- Carries a robot's forearm from the shoulder. Datum: shoulder axis and middle plane.
- Near side, 190 mm out: reducer output, 245 mm register, twelve M16 on a 190 mm circle.
- Far side, 130 mm out: a crank on the same axis, with a 100 x 150 x 24 mm ball bearing pressed on its stub. The reducers locate both axially.
- Elbow axis at 1250 mm: forearm hub 162 mm wide; its shaft sits in two 85 mm bushes, each with eight M10 on a 144 mm circle.
- Balancer eye: 25 mm pin, 250 mm from the shoulder, 99° behind the elbow line, eye 65 mm to the near side of the middle plane, 19 kN.
- Near side, 177 mm out: frame pads stop the arm at 177 mm radius, with 31 kN at the drive's peak and some 220 kN in a crash at full speed. Crank buffers meet it 17° and 157.5° apart.
- Drive peak: 5.5 kN m.
- Four cables and hoses run inside, reachable by hand.
- 150 a year.

Hub, fork, heel and stop faces all stand at different depths, so I cast them as one piece in ductile iron. Welding them onto a box would cost more and pull it crooked. At 150 a year a pattern and a sand core pay.

The body is a closed box 260 mm wide with 12 mm walls, which resists both bending and the twist of a swinging load. Openings hold the core and later let the harness in. Across one of them the section modulus is about 440 cm³. The drive's 5.5 kN m and the balancer's 4.8 kN m together make at most 23 MPa there, and a crash at full speed, with 39 kN m from the pad, about 100 MPa; stiffness sets the size.

The fork is 170 mm wide inside, which leaves 4 mm on each side of the forearm's hub. Its cheeks are 45 mm thick, to carry the bushes and their M10 threads.

The support bearing's seat is 150.04 mm and 2 mm deeper than the bearing. Its outer ring can slide, so it doesn't fight the reducers. Teeth, lug and claw for the stops are cast on. A crash at full speed puts some 230 MPa in a tooth, so the iron must be EN-GJS-500-7, which yields at about 300 MPa.

CAD program (build123d, mm):

```python
"""Lower arm."""

import math
from collections import namedtuple
from build123d import *

Disc = namedtuple("Disc", "x y r")  # a round boss in an outline; a plain (x, y, r) is a corner with its radius


def polar(r, angle, start=(0, 0)):
    return (start[0] + r * math.cos(math.radians(angle)), start[1] + r * math.sin(math.radians(angle)))


def ring(d, count, first=0):
    """Places on a bolt circle."""
    return [polar(d / 2, first + 360 * k / count) for k in range(count)]


def corners(x, y):
    return [(x, y), (-x, y), (-x, -y), (x, -y)]


def rotated(rows, angle):
    """Corners (x, y, r), turned about the origin."""
    return [(*polar(y, angle + 90, polar(x, angle)), r) for x, y, r in rows]


arm_length, arm_angle = 1250, 64
heel_length, heel_angle = 250, -99
lean = 90 - arm_angle  # the lower arm stands this far behind upright
arm_range = [-40 + lean, 75 + lean]
heel_eye = polar(heel_length, heel_angle)
draft = 1.2
lead_in = 1
slip = 0.04
register = 0.06
zero_d = 8  # reamed holes that line up across a joint, for the pin by which its encoder is zeroed
pitch = {3: 0.5, 4: 0.7, 5: 0.8, 6: 1, 8: 1.25, 10: 1.5, 12: 1.75, 16: 2, 20: 2.5}
tap_drill = {3: 2.5, 4: 3.3, 5: 4.2, 6: 5, 8: 6.8, 10: 8.5, 12: 10.2, 16: 14, 20: 17.5}
fixing_d = 6.6  # holes by which large pieces are screwed to the machine table
clamp_plate = 40
clamp_margin = 10
overrun = 1.5  # degrees past the controller's limit at which a pad or buffer is met
shoulder_pad = (50, 35, 40)
Stop = namedtuple("Stop", "r width height angle offset pad_z")  # a mitred block: its sides stand at this angle to its middle, and this far short of a plane through the axis
stop_lug, stop_lug_angles = Stop(180, 50, 40, 21, shoulder_pad[2], 23), (5, -125)
tooth_shape = [(128, 0, 4), (202, 0, 4), (202, 26, 10), (76, 112, 4)]


def tooth_rows(angle, side):
    """The tooth that meets the pad on this side of a lug, when the lug stands at this angle to the link."""
    return rotated([(x, side * y, r) for x, y, r in tooth_shape][::side], angle + side * stop_lug.angle)


cheek_in = 200
arm_zero = polar(182, -98)
hub_face, hub_recess, hub_r = 190, 4, 140
drive_out_d = 245
out_screws = ring(190, 12, 15)
support_bearing, support_float = (100, 150, 24), 2  # its seat is deeper than it, and its clearance is C4, so the three bearings in a row don't bind
support_seat = support_bearing[1] + slip  # it is pressed onto the crank, and its outer ring slides into the lower arm
elbow_seal = (85, 110, 8)
arm_half, arm_wall, arm_edge, arm_pad, fork_half, fork_x = 130, 12, 8, 133, 85, 1066
arm_rows = [Disc(0, 0, 174), (255, -12, 300), (720, -4, 2500), Disc(arm_length, 0, 98), (640, 209, 2600), (170, 202, 600)]
arm_room_rows = [Disc(0, 0, 160), (250, 2, 300), (720, 9, 2500), (1040, -42, 20), (1040, 123, 20), (640, 196, 2600), (170, 189, 600)]
foot_opening, foot_opening_width, foot_clamp = 203, 96, (168, 25)  # the harness clamp stands off the opening's middle, so that the cables clear a web of the shoulder frame
arm_openings = [[(545, -70, 12), (655, -70, 12), (655, 40, 12), (545, 40, 12)], [(770, -80, 12), (900, -80, 12), (900, 30, 12), (770, 30, 12)],
                [(*polar(v, foot_opening + 90, polar(u, foot_opening)), 12) for u, v in ((175 + a, b) for a, b in corners(55, foot_opening_width / 2))], [(1000, -25, 12), (1120, -25, 12), (1120, 95, 12), (1000, 95, 12)]]
arm_opening_half = 62
fork_rows = [(fork_x, -150, 20), (1400, -150, 20), (1400, 180, 20), (fork_x, 180, 20)]
heel_rows, heel_back, heel_web, heel_front = [Disc(*heel_eye, 42), (105, -128, 14), (-100, -132, 14)], -25, 40, 55
arm_lug_rows, arm_lug_half = [(226, -76, 8), (278, -74, 8), (282, -5, 8), (212, -25, 8)], 45
arm_lug_room_rows = [(235, -63, 8), (266, -62, 8), (270, 20, 8), (214, 10, 8)]  # the lug is cored from inside, to an even wall
arm_lug_back, tooth_top, support_boss_top = -126, hub_face + 2, support_bearing[2] - arm_half + 14
arm_teeth = [tooth_rows(stop_lug_angles[0] - arm_angle - limit + side * overrun, side) for limit, side in zip(arm_range, (1, -1))]
claw_angle, claw_rows, claw_back = -45, [(140, -56, 6), (164, -56, 6), (164, -10, 3), (140, -10, 3)], -154
claw_apart = 156 + overrun
claw_step_rows, claw_step_back = [(106, -56, 6), (156, -56, 6), (156, -10, 3), (106, -10, 3)], -144  # the claw runs on inward, low enough to clear the crank's hub
cover_at = (600, -14)
cover_angle = -2
cover_size = (172, 150)
cover_screws = [(-71, 0), (71, 0)]
arm_fixings = [(-25, -195), (22, -184), (182, -10), (1135, 20), (1150, 72), (0, 149), (-125, -80)]
elbow_screws = ring(144, 8, 22.5)
bush_d = elbow_seal[0]
pull_ball = (25, 20)


def outline(rows, grow=0):
    """The face that runs anticlockwise round discs and through rounded corners, moved outward by grow."""
    sides, bends = [], []
    for a, b in zip(rows, rows[1:] + rows[:1]):
        ra, rb = (row.r if isinstance(row, Disc) else 0 for row in (a, b))
        t = math.atan2(b[1] - a[1], b[0] - a[0]) + math.asin((ra - rb) / math.dist(a[:2], b[:2]))
        normal = Vector(math.sin(t), -math.cos(t))
        sides.append((normal, normal.dot(Vector(*a[:2])) + ra + grow))
    for row, (n0, c0), (n1, c1) in zip(rows, sides[-1:] + sides, sides):
        if isinstance(row, Disc):
            centre, r = Vector(row.x, row.y), row.r + grow
        else:
            turn = n0.cross(n1).Z
            r = row[2] and math.copysign(row[2], turn) + grow
            centre = Vector((c0 - r) * n1.Y - (c1 - r) * n0.Y, (c1 - r) * n0.X - (c0 - r) * n1.X) / turn
        bends.append((centre + n0 * r, Vector(-n0.Y, n0.X), centre + n1 * r))
    edges = []
    for (start, heading, end), following in zip(bends, bends[1:] + bends[:1]):
        if (end - start).length > 1e-6:
            edges.append(Edge.make_tangent_arc(start, heading, end))
        edges.append(Edge.make_line(end, following[0]))
    return Face(Wire(edges))


def chamfered(rows):
    """The points of a turned section from (radius, z) rows; a third number is a chamfer at that corner."""
    points = []
    for before, (r, z, *c), after in zip(rows[-1:] + rows, rows, rows[1:] + rows[:1]):
        if c:
            points += [(r + (p[0] - r) * c[0] / math.dist(p[:2], (r, z)), z + (p[1] - z) * c[0] / math.dist(p[:2], (r, z))) for p in (before, after)]
        else:
            points.append((r, z))
    return points


def section(rows):
    """A half section about Z, for revolve."""
    return Face(Wire.make_polygon([(r, 0, z) for r, z in chamfered(rows)]))


def turned(rows):
    with BuildPart() as piece:
        revolve(section(rows), Axis.Z)
    return piece.part


def slab(rows, back, front, edge, grow=0, lean=draft):
    """A cast body from z = back to front, drafted both ways from the parting at z = 0, its edges rounded."""
    halves = []
    for height in (front, -back):
        with BuildPart() as half:
            if height:
                extrude(outline(rows, grow), height, dir=(0, 0, 1), taper=lean)
                if edge:
                    fillet(half.faces().sort_by(Axis.Z)[-1].edges(), edge)
        halves.append(half.part if height else None)
    with BuildPart() as body:
        if front:
            add(halves[0])
        if back:
            add(halves[1].mirror(Plane.XY))
    return body.part


def pad(r, root, top, flare=3):
    """A drafted round boss that grows from z = root to top out of a flare."""
    way = math.copysign(1, top - root)
    return turned([(0, root - way), (r + flare, root - way), (r + flare, root), (r, root + way * flare), (r - max(abs(top - root) - flare, 0) * math.tan(math.radians(2 * draft)), top), (0, top)]
                  if abs(top - root) > flare else [(0, root - way), (r + flare, root - way), (r + flare, root), (r + flare - abs(top - root), top), (0, top)])


def on(z, places=((0, 0),), facing=1):
    """Places on the face at z; holes made there run against its facing."""
    return Locations(*[Location((x, y, z), (0 if facing > 0 else 180, 0, 0)) for x, y in places])


def tapped(size, depth):
    """A blind coarse thread, with its tap drill three pitches deeper."""
    Hole(size / 2, depth)
    Hole(tap_drill[size] / 2, depth + 3 * pitch[size])


def seat(d, depth, mouth=lead_in):
    """A bored seat with its lead-in."""
    add(turned([(0, -depth), (d / 2, -depth), (d / 2, -mouth), (d / 2 + mouth, 0), (0, 0)]), mode=Mode.SUBTRACT)


def radial(r, angle, z):
    """A place on a round face, with Z out of it."""
    return Plane((*polar(r, angle), z), (0, 0, 1), (*polar(1, angle), 0)).location


def set_back(z):
    """What a cast wall has lost to its draft at this height over the parting."""
    return abs(z) * math.tan(math.radians(draft))


def rebate(mouth, half, length):
    """The part of a core that forms a flat seat in a cast wall. mouth: on its floor, with X along the draw and Z out; length: along Y."""
    near, far = sorted((-math.copysign(3, length), length + math.copysign(3, length)))
    block = slab([(near, -10, 3), (far, -10, 3), (far, 40, 3), (near, 40, 3)], -half - 1, half + 1, 0)
    return block.moved(Plane.YZ.location).split(Plane.XY).moved(mouth)


def clamp_fixings(opening_half, side=1):
    return [(x * (opening_half + clamp_margin), side * clamp_plate / 2) for x in (1, -1)]


def foot_mouth():
    """Where the harness enters the arm's foot: X runs along the depth, and Z out of the wall."""
    return radial(foot_clamp[0], foot_opening, 0) * Pos(0, -foot_clamp[1])


def arm_cores():
    """What keeps the arm hollow: its room, and the openings and the fork by which the room's core is held."""
    prints = [slab(rows, -arm_opening_half, arm_opening_half, 8) for rows in arm_openings] + [slab(fork_rows, -fork_half, fork_half, 8)]
    prints.append(rebate(foot_mouth(), arm_opening_half + 2 * clamp_margin, clamp_plate))
    with BuildPart() as room:
        add(slab(arm_room_rows, arm_wall - arm_half, arm_half - arm_wall, 6))
        add(slab(arm_lug_room_rows, arm_lug_back + arm_wall, arm_lug_half - arm_wall, 4))
        add(pad(support_bearing[1] / 2 + 20, arm_wall - arm_half, support_boss_top), mode=Mode.SUBTRACT)
        add(turned([(0, arm_half), (hub_r - 10, arm_half), (hub_r - 10, arm_half - arm_wall), (hub_r - 42, hub_face - 42, 4), (0, hub_face - 42)][::-1]))
    return room.part, prints


def arm_casting(extra=0):
    """The solid outside of the lower arm, with this much stock on its pads."""
    with BuildPart() as arm:
        add(slab(arm_rows, -arm_half, arm_half, arm_edge))
        add(turned([(0, arm_half - 1), (162, arm_half - 1), (162, arm_half), (146, arm_half + 20), (hub_r + 1, arm_half + 40), (hub_r - extra / 24, hub_face + hub_recess + extra), (0, hub_face + hub_recess + extra)]))
        add(slab(heel_rows, heel_back + 3, heel_web, 5))
        add(slab(arm_lug_rows, arm_lug_back, arm_lug_half, 4))
        for rows in arm_teeth:
            add(slab(rows, 0, tooth_top, 0, set_back(cheek_in - stop_lug.pad_z)))
        with Locations((0, 0, 1 - arm_half)):
            for rows, tip in ((claw_rows, claw_back), (claw_step_rows, claw_step_back)):
                add(slab(rotated(rows, claw_angle - claw_apart), tip + arm_half - 1, 0, 0))
        with Locations(Location(cover_at, cover_angle)):
            add(slab([(x, y + 9, 3) for x, y in corners(cover_size[0] / 2 + 6, 9)], -cover_size[1] / 2 - 4, cover_size[1] / 2 + 4, 0))
        with Locations(heel_eye):
            add(pad(22, heel_web, heel_front + extra))
            add(pad(24, heel_back + 3, heel_back - extra))
        add(pad(support_bearing[1] / 2 + 14, -arm_half, -arm_pad - extra))
        with Locations((arm_length, 0)):
            for side in (1, -1):
                add(pad(84, side * arm_half, side * (arm_pad + extra)))
    return arm.part


def cover_plane():
    """On the lower arm's back, with Z out of it."""
    return Plane((*cover_at, 0), (*polar(1, cover_angle), 0), (*polar(1, cover_angle - 90), 0))


room, prints = arm_cores()
with BuildPart() as arm:
    add(arm_casting())
    add([room, *prints], mode=Mode.SUBTRACT)
    with on(hub_face + hub_recess):
        seat(drive_out_d + register, hub_recess)
    with on(hub_face, out_screws):
        tapped(16, 28)
    with on(-arm_pad, facing=-1):
        seat(support_seat, arm_pad - arm_half + support_bearing[2] + support_float)
        Hole(support_bearing[1] / 2 - 8, arm_pad - arm_half + support_bearing[2] + 3)
    for side in (1, -1):
        with on(side * arm_pad, [(arm_length, 0)], side):
            seat(bush_d, arm_pad - fork_half + 1)
            with Locations(*elbow_screws):
                tapped(10, 20)
    with on(heel_front, [heel_eye]):
        Hole(pull_ball[0] / 2, heel_front - heel_back + 1)
    with on(tooth_top, [rotated([(*arm_zero, 0)], -90)[0][:2]]):
        Hole(zero_d / 2, 16)
    with Locations(cover_plane()), Locations(*cover_screws):
        Hole(3, 2 * arm_wall)
    with Locations(foot_mouth()), Locations(*clamp_fixings(arm_opening_half)):
        Hole(2.5, arm_wall)
    with on(hub_face, arm_fixings):
        Hole(fixing_d / 2)

result = arm.part
```
